- Lifts a turning ring gear without turning itself: 11 mm up and 21 mm down from working height, stops included.
- Slides on an upright grey-iron barrel, 329.9 mm across. The barrel's key is 20 mm wide, stands out 4.5 mm, and runs from 44 mm below the datum to 36 mm above it.
- Carries the ring's bearing, 360 x 440 x 38 mm, inner face 384 mm across. Datum: the bearing's underside at working height.
- Holds three cam rollers, 32 mm across, 15 mm wide, 12 mm bore, at 180 mm radius and 60°, 180° and 300° from the key. Their axes are radial, 71.4 mm below the datum.
- The cam stays at its height: ramps up to 75 mm below the datum, inside a rim of 396 mm bore that ends 50 mm below it.
- A cover rides 76 mm above the bearing's underside.
- Loads: cam torque up to 200 N m at 120 mm lift a turn; 3.3 kN sideways.
- Grease; slurry above.
- 40 a year.

The cam can push with 2π x 200 / 0.12 = 10.5 kN, or 3.5 kN on each roller. Each roller sits in a fork below the sleeve, with cheeks 6.4 mm thick. Its pin presses on them with 3500 / (2 x 6.4 x 12) = 23 N/mm².

The sleeve and its forks are one casting of ductile iron GJS-600, turned, broached for the key, and slotted and reamed at the forks. The 330 mm bore has 0.1 mm of play on the barrel. A groove inside, fed by two nipples, spreads the grease, and a wiper in the top keeps grit out.

The bearing sits against a shoulder 382 mm across, just inside the inner ring's edge, so it clears the seal. A circlip holds it from above.

Below the shoulder the body is 390 mm across and runs 3 mm inside the cam's rim. Its lower face lies 52 mm under the datum, so 2 mm remain above the ramps when it is fully sunk.

The model, in FreeCAD:

```python
"""Lift sleeve.

Heights are the machine's, with the datum at 812. At the end the solid is moved down,
so that its z = 0 is the body's lower face, 52 under the datum. The key is on +x.
"""

import FreeCAD as App
import Part
from FreeCAD import Vector
from math import atan, cos, degrees

Z = Vector(0, 0, 1)

KEY_DEPTH = 7.5
TIGHT = 0.03  # interference of a pressed ring, pin or key
KEY_ROOM = 0.4  # over a key in its hub
JACKET_LEAD = 1, 1.4  # lead-in at the mouth of a seal's bore, 20 degrees: added to the diameter, and length
HARD_CORNER = 0.5
BARREL_D = 330
NIPPLE_THREAD = 10
PORT_DEEP = 12
CAM_FLOOR = 702
RAMPS = 3
RAMP_RISE = 1 / 3
RAMP_AT = 67.5
RAMP_R = 180
CAM_ROLLER_BORE, CAM_ROLLER_D, CAM_ROLLER_B = 12, 32, 15
ROLLER_Z = CAM_FLOOR + RAMP_RISE * RAMP_AT + CAM_ROLLER_D / 2 / cos(atan(degrees(RAMP_RISE) / (RAMP_R - CAM_ROLLER_B / 2)))
SLEEVE_Z, SLEEVE_D, SLEEVE_PLAY, FORK_L, FORK_W, FORK_PLAY = 760, 390, 0.1, 28, 26, 0.1
GUIDE_KEY_B, GUIDE_KEY_H = 20, 12  # a DIN 6885 A key on the +x side of its shaft
LIFT_GREASE_WAY, LIFT_GREASE_DEEP, SLEEVE_NIPPLE_Z = 5, 38, 792
SLEEVE_GROOVE_D, SLEEVE_GROOVE_B = BARREL_D + 3, 6
DRUM_BEARING_BORE, DRUM_BEARING_B = 360, 38
DRUM_GEAR_Z = 812
SLEEVE_WIPER_D, SLEEVE_WIPER_B = 346, 7
SLEEVE_TOP = 880
SLEEVE_CLIP_BORE, SLEEVE_CLIP_B = 354, 2.5


def turned(profile):
    """Revolves a profile of (diameter, z) about z."""
    points = [Vector(d / 2, 0, z) for d, z in profile]
    return Part.Face(Part.makePolygon(points + points[:1])).revolve(Vector(), Z, 360)


def seal_seat(d, b, top):
    """The outline of a seal's bore, from its chamfered mouth down to its shoulder."""
    over, long = JACKET_LEAD
    return [(d + over, top), (d - TIGHT, top - long), (d - TIGHT, top - b)]


clip, low, seat = DRUM_GEAR_Z + DRUM_BEARING_B, round(ROLLER_Z - 11), DRUM_BEARING_BORE + 2 * TIGHT
clip_top = clip + SLEEVE_CLIP_B + 0.15

# forks for the rollers
height = SLEEVE_Z + 2 - low
gap = CAM_ROLLER_B + 2 * FORK_PLAY
fork = Part.makeBox(FORK_L, FORK_W, height, Vector(RAMP_R - FORK_L / 2, -FORK_W / 2, low))
fork = fork.cut([
    Part.makeBox(gap, FORK_W + 2, height + 2, Vector(RAMP_R - gap / 2, -FORK_W / 2 - 1, low - 1)),
    Part.makeCylinder((CAM_ROLLER_BORE - TIGHT) / 2, FORK_L + 2, Vector(RAMP_R - FORK_L / 2 - 1, 0, ROLLER_Z), Vector(1, 0, 0)),
])
forks = [fork.rotated(Vector(), Z, 60 + 360 * k / RAMPS) for k in range(RAMPS)]

sleeve = turned([
    (BARREL_D, SLEEVE_Z),
    (SLEEVE_D, SLEEVE_Z), (SLEEVE_D, DRUM_GEAR_Z - 3),
    (382, DRUM_GEAR_Z - 3), (382, DRUM_GEAR_Z),
    (seat, DRUM_GEAR_Z), (seat, clip),
    (SLEEVE_CLIP_BORE, clip), (SLEEVE_CLIP_BORE, clip_top),
    (seat, clip_top), (seat, SLEEVE_TOP - 1),
    (seat - 2, SLEEVE_TOP),
    *seal_seat(SLEEVE_WIPER_D, SLEEVE_WIPER_B, SLEEVE_TOP),
    (BARREL_D, SLEEVE_TOP - SLEEVE_WIPER_B),
])
sleeve = sleeve.fuse(forks).removeSplitter()

# keyway
keyway_top = BARREL_D / 2 - KEY_DEPTH + GUIDE_KEY_H + KEY_ROOM
keyway_b = GUIDE_KEY_B + SLEEVE_PLAY
keyway = Part.makeBox(keyway_top, keyway_b, SLEEVE_TOP - SLEEVE_Z + 2, Vector(0, -keyway_b / 2, SLEEVE_Z - 1))
corners = [e for e in keyway.Edges if e.BoundBox.ZLength > 1 and e.CenterOfMass.x > keyway_top - 0.01]
keyway = keyway.makeFillet(HARD_CORNER, corners)

# grease groove and nipples
z0, z1 = SLEEVE_NIPPLE_Z - SLEEVE_GROOVE_B / 2, SLEEVE_NIPPLE_Z + SLEEVE_GROOVE_B / 2
groove = turned([(BARREL_D - 1, z0), (SLEEVE_GROOVE_D, z0), (SLEEVE_GROOVE_D, z1), (BARREL_D - 1, z1)])
drills = []
for d, depth in ((NIPPLE_THREAD, PORT_DEEP), (LIFT_GREASE_WAY, LIFT_GREASE_DEEP)):
    drill = Part.makeCylinder(d / 2, depth + 1, Vector(SLEEVE_D / 2 - depth, 0, SLEEVE_NIPPLE_Z), Vector(1, 0, 0))
    drills += [drill.rotated(Vector(), Z, angle) for angle in (80, 260)]

for tool in [keyway, groove, *drills]:
    sleeve = sleeve.cut(tool)

result = sleeve.removeSplitter().translated(Vector(0, 0, -SLEEVE_Z))
Part.show(result)
```
